A conveyor's plastic chain runs back underneath its lane, upside down, and has to follow the lane round a bend of 18 degrees at a radius of 500 mm. This part carries the chain there and keeps it on its path. The chain's slats are 82.5 mm wide and 4 mm thick; their lower face is the datum. On top of them, in this run, stand the chain's links, 6 mm high and 46 mm wide with their hold-down tabs. Two steel side plates follow the lane, 98 mm apart inside, and end 12 mm below the datum. Other supports carry the chain up to 434 mm before the bend and again from 309 mm after it. The chain runs at about 11 m/min. If it jams, the motor can pull it with 1.45 kN. One per machine, 20 a year.

A chain under tension cuts the corner, so the part needs a floor and a wall on the inside of the bend. I rout both from one HDPE plate, which the acetal slats slide on without oil.

The part fills the 98 mm between the side plates. Its floor is 12 mm thick and ends flush with their lower edges. The channel is 84 mm wide, 0.75 mm more than the chain on each side, between lips 10 mm high, well over the slats, and 7 mm wide at the foot.

In a jam, 1.45 kN through 18 degrees (0.314 rad) presses about 460 N on the inner lip. Over 144 mm of slat edge, 4 mm high, that is 0.8 MPa.

The lips must also hold the chain down. The pull acts in the links, about 7 mm above the datum, and the lip meets the slats no higher than 4 mm. In a jam, 460 N x 3 mm = 1.4 N m tips the chain's outer edge up, and the 1.2 N that the chain weighs in the bend resists with only 0.05 N m. So the lips reach over the slats: from 6 mm above the floor upward, the channel is only 74 mm wide, cut with a T-slot cutter. Even when the chain lies against the inner lip, its outer edge is 3.5 mm under the overhang, which holds it down with about 17 N. The chain is threaded in from the end.

The guide is 550 mm long on the centre line: 244 mm straight before the bend and 149 mm after it, so the chain enters and leaves in line. But it comes sagging, from a free span of 190 mm, with only 0.75 mm to spare on each side: a slat would catch on square ends. So the last 30 mm at both ends are a lead-in, where the channel flares to 94 mm over its full height and the floor slopes down by 3 mm. On that slope of 1 in 10, a slat 12.7 mm long tips up by 1.3 mm at most, and the overhang, which begins only behind the lead-in, leaves it 2 mm. Three M5 threads in each flank, in the middle of the floor's thickness, fix it to the side plates.

The model, in CadQuery:

```python
"""Return guide. Carries the chain's return run round the bend.

z counts from the shop floor: the slats' lower face, the datum, lies at z = 887. The lane starts at x = y = 0 and runs toward -y; its bend starts at y = -544.
"""

import math
import cadquery as cq

PITCH = {5: 0.8}
Z_TRACK = 955
SLANT = 544
BEND = 18
BEND_R = 500
S_STRAIGHT = SLANT + math.radians(BEND) * BEND_R
SLAT_T = 4
SPINE_T = 6
WHEEL_R = 24
CHAIN_R = WHEEL_R + SPINE_T + SLAT_T
Z_AXLE = Z_TRACK - CHAIN_R
BED_W = 98
BED_CHANNEL = 84
Z_SIDE = 875
RETURN_GUIDE_S = (300, 850)
RETURN_GUIDE_SCREWS = (340, 500, 810)
RETURN_LIP = 10
RETURN_OVERHANG = (74, 6)  # the lips reach over the slats: the opening between them, and the overhang's height over the floor
RETURN_LEAD_IN = (30, 94, 3)  # length, the channel's width at the guide's end, and the floor's fall


def drill(body, d, depth, place):
    """A hole that goes down from the place."""
    return body.cut(cq.Workplane(cq.Plane(place)).circle(d / 2).extrude(-depth))


def tap(body, d, depth, place):
    """Blind tapped hole: the thread at its major diameter, the core hole two pitches deeper."""
    body = drill(body, d, depth, place)
    return drill(body, round(d - PITCH[d], 1), depth + 2 * PITCH[d], place)


def lane(s, z=0, side=0):
    """A place on the lane, s along it from its start; up to the bend the lane runs toward -y."""
    if s <= SLANT:
        return cq.Location((side, -s, z))
    turn = math.degrees((min(s, S_STRAIGHT) - SLANT) / BEND_R)
    return cq.Location((BEND_R, -SLANT, z), (0, 0, 1), turn) * cq.Location((side - BEND_R, min(S_STRAIGHT - s, 0), 0))


def flank(s, z, side, out):
    """A place on the lane's left (-1) or right (1) side, its z pointing outward."""
    return lane(s, z) * cq.Location(cq.Plane((side * out, 0, 0), (0, side, 0), (side, 0, 0)))


def strip(width, z0, z1):
    """A bar that follows the lane over the guide's length."""
    s0, s1 = RETURN_GUIDE_S
    middle = (SLANT + S_STRAIGHT) / 2

    def at(s, x):
        return lane(s, 0, x).toTuple()[0][:2]

    left, right = -width / 2, width / 2
    return (
        cq.Workplane("XY", origin=(0, 0, z0))
        .moveTo(*at(s0, left))
        .lineTo(*at(SLANT, left))
        .threePointArc(at(middle, left), at(S_STRAIGHT, left))
        .lineTo(*at(s1, left))
        .lineTo(*at(s1, right))
        .lineTo(*at(S_STRAIGHT, right))
        .threePointArc(at(middle, right), at(SLANT, right))
        .lineTo(*at(s0, right))
        .close()
        .extrude(z1 - z0)
    )


def lead_in(s, end, z0, z1):
    """Flares the channel from s to the guide's end, where its floor lies lower, so that no slat catches."""
    _, mouth, fall = RETURN_LEAD_IN
    sections = []
    for at, width, low in ((s, BED_CHANNEL, z0), (end, mouth, z0 - fall)):
        corners = ((-width / 2, low), (width / 2, low), (width / 2, z1), (-width / 2, z1))
        points = [cq.Vector(*lane(at, z, x).toTuple()[0]) for x, z in corners]
        sections.append(cq.Wire.makePolygon(points, close=True))
    return cq.Workplane(obj=cq.Solid.makeLoft(sections, True))


floor = Z_AXLE - CHAIN_R
opening, under = RETURN_OVERHANG
guide = (
    strip(BED_W, Z_SIDE, floor + RETURN_LIP)
    .cut(strip(BED_CHANNEL, floor, floor + under))
    .cut(strip(opening, floor + under, floor + RETURN_LIP))  # the links pass here
)
for end, inward in zip(RETURN_GUIDE_S, (1, -1)):
    guide = guide.cut(lead_in(end + inward * RETURN_LEAD_IN[0], end, floor, floor + RETURN_LIP))
for s in RETURN_GUIDE_SCREWS:
    for side in (-1, 1):
        guide = tap(guide, 5, 19, flank(s, Z_PAD_SCREW, side, BED_W / 2)) if False else tap(guide, 5, 19, flank(s, 881, side, BED_W / 2))

result = guide
```
